A finger's elastic link has to swing about 15° to either side on the base of a hand-worn housing. The pivot goes into a Ø4.8 mm hole through 2 mm of plastic, entered from below, where skin comes close and a Ø7.4 mm recess surrounds the hole, about 3 mm deep on two of the four fingers and at most 0.7 mm on the others; on top lies the link, 2 mm thick, with an elastic 3 mm eye that must be buttoned on by hand and stay on under a sideways tug of 10 N. Yearly need is 200.

The pivot must turn in hard plastic while the soft eye grips it, so that swinging doesn't rub the eye's bore; only its underside slides on the plastic round the hole. One printed PETG piece does both.

- A flange 7 mm across and 0.8 mm thick lies under the plastic, fits the recess's width, and stops the pivot from pulling through. The shallow recesses don't sink it: there it stands out of the plastic by up to 1.4 mm, in a gap in the housing's 2 mm foam pad. Its lower edge is chamfered toward the skin.
- A collar 4.4 mm across and 2.2 mm high turns in the hole, with 0.2 mm of play all round and 0.2 mm in height.
- A neck 3 mm across and 2 mm high takes the eye.
- A tapered head, 4.4 mm across, holds the eye on. It is no wider than the collar, so all that stands above the flange passes up through the hole.

With 10 N acting 1 mm above the collar, the neck sees about 3.8 MPa in bending (10 N mm / 2.65 mm³), which is low even across printed layers. The eye's hold on the head is to be tested. It is printed solid, standing on its flange, in 0.1 mm layers.

CAD program (CadQuery, mm):

```python
"""Knuckle stud."""

import cadquery as cq

FIT = 0.2  # play between printed pieces
SHEET = 2
STUD_D = 3
STUD_HEAD = 4.4
STUD_TIP = 2.4
STUD_HEAD_H = 1.2
STUD_FLANGE = 7
STUD_FLANGE_T = 0.8


def stud(grip):
    """A mushroom on z = 0, over which an elastic eye is stretched."""
    flare = (STUD_HEAD - STUD_D) / 2
    return (
        cq.Workplane("XZ")
        .polyline([
            (0, 0), (STUD_D / 2, 0), (STUD_D / 2, grip), (STUD_HEAD / 2, grip + flare / 2), (STUD_HEAD / 2, grip + flare),
            (STUD_TIP / 2, grip + STUD_HEAD_H), (0, grip + STUD_HEAD_H),
        ])
        .close()
        .revolve(360, (0, 0), (0, 1))
    )


def make_collar_stud():
    button = stud(2 * SHEET + FIT)
    return (
        cq.Workplane("XY")
        .circle(STUD_FLANGE / 2)
        .extrude(-STUD_FLANGE_T)
        .faces("<Z")
        .edges()
        .chamfer(0.3)
        .union(button)
    )


plain = make_collar_stud()
collar = cq.Workplane("XY").circle(STUD_HEAD / 2).extrude(SHEET + FIT)  # turns in the base

result = plain.union(collar)
```
